- The outer half of a folding joint in a drone's arm: it carries the motor's tube and swings 90° down.
- Datum: the tube's axis; x = 0 at the joint face, outward positive, z up.
- Tube: carbon, 49.8 mm outside, 46 inside, starting at x = 10. Cables run through.
- Hinge: level axis across the arm at x = 0, z = -37. The inner half's slot is 16 wide, with its back wall at x = -9. It also takes a bush (10 mm outside, flange 0.9 thick) and a 1 mm friction washer.
- Latch lever: web 10 mm wide, on a 5 x 22 mm pin at x = 26, z = 36. Its spring, 8 mm across, stands at x = 72, z = 28.5.
- Thrust lifts the arm with 342 N·m, pressing the faces shut.
- Outdoors; 720 a year.

Thrust closes the joint at the top and pulls on the hinge below. The further apart these two are, the lower the force, so I keep the lower face out of contact: it is relieved 0.3 mm from z = 12 downward. From hinge to top edge is 64.5 mm, and 342 N·m / 64.5 mm = 5.3 kN at least. With all the pressure at z = 12, only 49 mm above the hinge, it would be 7.0 kN.

The knuckle is 14 mm wide, which with flange and washer fills the slot to 0.1 mm. Round the 10 mm bush it keeps at least 98 mm², so 54 to 71 MPa, well below the 240 MPa at which 6061-T6 yields. A heel on it meets the slot's back wall at 90° and ends the swing.

The sleeve is 82 mm long and holds 72 mm of tube in a 50 mm bore, with 0.1 mm a side for adhesive. A slit and an M4 clamp screw close it; a dowel sets its angle. The cable way is 42 mm.

Two ears, 11 mm apart, hold the lever's pin, and a round seat holds the spring. Sleeve, knuckle and ears share one extruded 6061 section, which saves much milling. The rest is milled.

The part in OpenSCAD (millimetres):

```openscad
// Fold outer. The half on the motor's side: knuckle with its stop heel below, lever ears and spring seat above.

$fn = 96;
eps = 0.01;

TUBE_BORE = 50;
PASSAGE_D = 42;  // cable way behind each tube seat
LEAD = 0.5;  // lead-in of seats and spigots
BLEND = 5.5;  // inside corners that a cutter leaves
FOLD_R = 27.5;
FOLD_OUTER = 82;
FOLD_SEAT = 10;
HINGE_Z = -37;
FORK_R = 9;
FORK_W = 28;
KNUCKLE_R = 8.5;
KNUCKLE_W = 14;
LAND_Z = 12;
FACE_RELIEF = 0.3;  // the outer half's joint face is relieved below its land, so that the halves meet only far from the hinge
BUSH_D = 10;
LUG_L = 16;
LUG_W = 20;
LUG_Z = -37;
LUG_SCREW_Z = -32;
LUG_INSET = 9;
SLIT_W = 2;
SLIT_SAW_D = 50;
SLIT_SAW_Z = -48;
GLUE_HOLE_D = 3;
GLUE_HOLE_XS = [28, 64];
DOWEL_X = 46;
DOWEL_HOLE = 3.05;
EAR_OUT = 22;
EAR_GAP = 11;
LATCH_PIN_SEAT = 4.97;
PIVOT = [26, 36];
SPRING_X = 72;
SPRING_D = 8;
SPRING_Z0 = 28.5;
CLEAR_4 = 4.5;
SIDES = [1, -1];

heel = HINGE_Z - FORK_R;
top = PIVOT[1] + 6;
lug = FOLD_OUTER - LUG_INSET;

function xy(c) = [c[0], c[1]];
function unit(v) = v / norm(v);

// The points of an arc of radius r in the corner p, between its neighbours a and b.
function arc(a, p, b, r) =
    let (
        u = unit(a - p),
        v = unit(b - p),
        half = acos(u * v) / 2,
        centre = p + unit(u + v) * r / sin(half),
        from = p + u * r / tan(half) - centre,
        start = atan2(from[1], from[0]),
        sweep = (180 - 2 * half) * sign(u[1] * v[0] - u[0] * v[1]),
        n = ceil($fn * abs(sweep) / 360)
    )
    [for (i = [0:n]) centre + r * [cos(start + sweep * i / n), sin(start + sweep * i / n)]];

// A face through corners [u, v] or [u, v, radius].
module outline(corners) {
    n = len(corners);
    polygon([
        for (i = [0:n - 1])
            let (c = corners[i])
            each len(c) > 2
                ? arc(xy(corners[(i + n - 1) % n]), xy(c), xy(corners[(i + 1) % n]), c[2])
                : [c]
    ]);
}

// Extrudes a face in x and z to both sides of the middle plane.
module slab(width) {
    rotate([90, 0, 0]) linear_extrude(width, center = true) children();
}

// A hole up from the origin, with a 90 degree mouth if it has a lead.
module hole(d, depth, lead = 0) {
    translate([0, 0, -eps]) {
        cylinder(d = d, h = depth + eps);
        if (lead > 0)
            cylinder(r1 = d / 2 + lead + eps, r2 = d / 2, h = lead + eps);
    }
}

// A hole from at, along y.
module cross_hole(at, d, depth) {
    translate(at) rotate([-90, 0, 0]) hole(d, depth);
}

// The section of the sleeve, in y and z.
module fold_section() {
    circle(FOLD_R);
    translate([-EAR_OUT / 2, 0]) square([EAR_OUT, FOLD_R]);
    translate([-FORK_W / 2, -FOLD_R]) square([FORK_W, FOLD_R]);
}

// The sleeve from the joint face, with its clamp lug.
module fold_sleeve() {
    rotate([90, 0, 90]) linear_extrude(FOLD_OUTER) fold_section();
    slab(LUG_W) outline([
        [lug - LUG_L / 2, -FOLD_R + 1],
        [lug - LUG_L / 2, LUG_Z, 3],
        [lug + LUG_L / 2, LUG_Z, 3],
        [lug + LUG_L / 2, -FOLD_R + 1]
    ]);
}

// Tube seat, cable way, slit and the holes of the sleeve.
module sleeve_cuts() {
    translate([FOLD_OUTER, 0, 0]) rotate([0, -90, 0])
        hole(TUBE_BORE, FOLD_OUTER - FOLD_SEAT, LEAD);
    rotate([0, 90, 0]) hole(PASSAGE_D, FOLD_SEAT + 1, 2 * LEAD);
    slab(SLIT_W) hull()
        for (x = [lug, lug + 40])
            translate([x, SLIT_SAW_Z]) circle(d = SLIT_SAW_D);
    cross_hole([lug, -LUG_W / 2, LUG_SCREW_Z], CLEAR_4, LUG_W / 2);
    cross_hole([lug, 0, LUG_SCREW_Z], 4, LUG_W / 2 + eps);
    for (x = GLUE_HOLE_XS)
        cross_hole([x, -FOLD_R, 0], GLUE_HOLE_D, 2 * FOLD_R + eps);
    cross_hole([DOWEL_X, 0, 0], DOWEL_HOLE, FOLD_R + eps);
}

// An outline that stands on the sleeve at its first corner, and is blended into it at foot.
module fin(corners, foot) {
    x = corners[0][0];
    z = corners[0][1];
    toe = foot + BLEND + 1;
    inside = z - sign(z);
    outline(concat(
        [for (i = [1:len(corners) - 1]) corners[i]],
        [[foot, z, BLEND], [toe, z], [toe, inside], [x, inside]]
    ));
}

// Round the hinge. On the side that stands out it runs into a flat.
module eye(radius) {
    translate([0, HINGE_Z]) {
        circle(radius);
        polygon([
            [0, 0],
            [0, radius],
            [-radius * tan(18), radius],
            [-radius * sin(36), radius * cos(36)]
        ]);
    }
}

module knuckle() {
    slab(KNUCKLE_W) difference() {
        union() {
            fin([[0, -FOLD_R], [0, HINGE_Z - KNUCKLE_R], [3, heel], [12, heel, 3]], 16);
            eye(KNUCKLE_R);
        }
        translate([0, HINGE_Z]) circle(d = BUSH_D);
    }
}

module ears() {
    for (side = SIDES)
        translate([0, side * (EAR_OUT + EAR_GAP) / 4, 0])
            slab((EAR_OUT - EAR_GAP) / 2) difference() {
                fin([[0, FOLD_R], [5, top, 4], [PIVOT[0] + 6, top, 5]], PIVOT[0] + 14);
                translate(PIVOT) circle(d = LATCH_PIN_SEAT);
            }
}

difference() {
    union() {
        fold_sleeve();
        knuckle();
        ears();
        translate([SPRING_X, 0, FOLD_R - 1]) cylinder(d = SPRING_D + 5, h = 3.5 + 1);
    }
    sleeve_cuts();
    // relief of the joint face
    translate([-eps, -FOLD_R - eps, HINGE_Z + KNUCKLE_R])
        cube([FACE_RELIEF + eps, 2 * (FOLD_R + eps), LAND_Z - HINGE_Z - KNUCKLE_R]);
    // spring seat
    translate([SPRING_X, 0, SPRING_Z0]) cylinder(d = SPRING_D + 0.5, h = 3);
}
```
